- Links a safety chain to the plastic guard of a drive shaft, so that the guard does not turn with the shaft.
- Guard end: a lug about 4.4 mm thick with a 6 mm hole and 5 mm of plastic outside it.
- Chain end: links of 2.5 mm wire, 5 mm wide inside.
- Must hold a steady 400 N, yet open below 800 N, before the lug tears.
- It is fitted by hand with pliers and must not fall off when the chain is slack.
- Mud, rain and fertiliser.
- 100,000 a year.

This is the link that should fail first, so its strength has to be repeatable. Bent wire does that: 3 mm 23MnB4, hardened to 35 HRC after bending, then tumbled and zinc-plated.

The wire passes the 6 mm hole and the 5 mm link with room to spare. Once closed, each eye is 9 mm across inside, which clears the 5 × 4.4 mm bar of plastic even across its corners. The bend's inside radius of 4.5 mm is one and a half wires, easy to form.

The pull runs through both eye centres, 24 mm apart, and bends the wire at a lever of 6 mm. At 400 N that is 400 × 6 / 2.65 = 905 MPa, near the yield of this steel. I expect the eye to open at about 650 N, which has to be tested. Tails 6 mm long carry on from each eye; pliers close them at assembly so that a slack chain stays on. The hook can't be made closed: with the 1.6 mm that the pliers leave between each tail and the shank, neither the chain's 2.5 mm wire nor the lug's bar gets in. So it is bent and hardened with both mouths 6 mm open, 1 mm more than the bar's wider side. For that the free side of each eye has a radius of 8 mm over 90°, to the wire's middle. The pliers tighten it to the 6 mm of the rest, over 120°, which takes the same 12.6 mm of wire.

CAD program (OpenSCAD, mm):

```openscad
/*
S-hook. In the xy plane: the middle of the upper eye at the origin, the lower eye on -y.
Drawn as made, with both mouths 6 mm open; pliers close them at assembly.
*/

$fn = 96;

HOOK_WIRE = 3;
HOOK_R = 6;
HOOK_OPEN_R = 8; // of each eye's free side, which pliers tighten to HOOK_R
HOOK_SPAN = 24;
HOOK_TAIL = 6;
HOOK_CROSSING = asin(2 * HOOK_R / HOOK_SPAN);

// where the upper tail leaves its eye
tail_y = HOOK_R - HOOK_OPEN_R;

eps = 0.02; // overlap of joined lengths of wire, in mm or degrees

module bend(r, angle) {
    rotate_extrude(angle = angle)
        translate([r, 0])
            circle(d = HOOK_WIRE);
}

module eye() {
    // tail
    translate([-HOOK_OPEN_R, tail_y - HOOK_TAIL, 0])
        rotate([-90, 0, 0])
            cylinder(d = HOOK_WIRE, h = HOOK_TAIL + eps);

    // free side
    translate([0, tail_y, 0])
        rotate(90)
            bend(HOOK_OPEN_R, 90);

    // shank side
    rotate(-HOOK_CROSSING)
        bend(HOOK_R, 90 + HOOK_CROSSING + eps);
}

module shank() {
    translate([0, -HOOK_SPAN / 2, 0])
        rotate(-HOOK_CROSSING)
            rotate([90, 0, 0])
                cylinder(d = HOOK_WIRE, h = HOOK_SPAN * cos(HOOK_CROSSING) + 2 * eps, center = true);
}

union() {
    eye();
    shank();
    translate([0, -HOOK_SPAN, 0])
        rotate(180)
            eye();
}
```
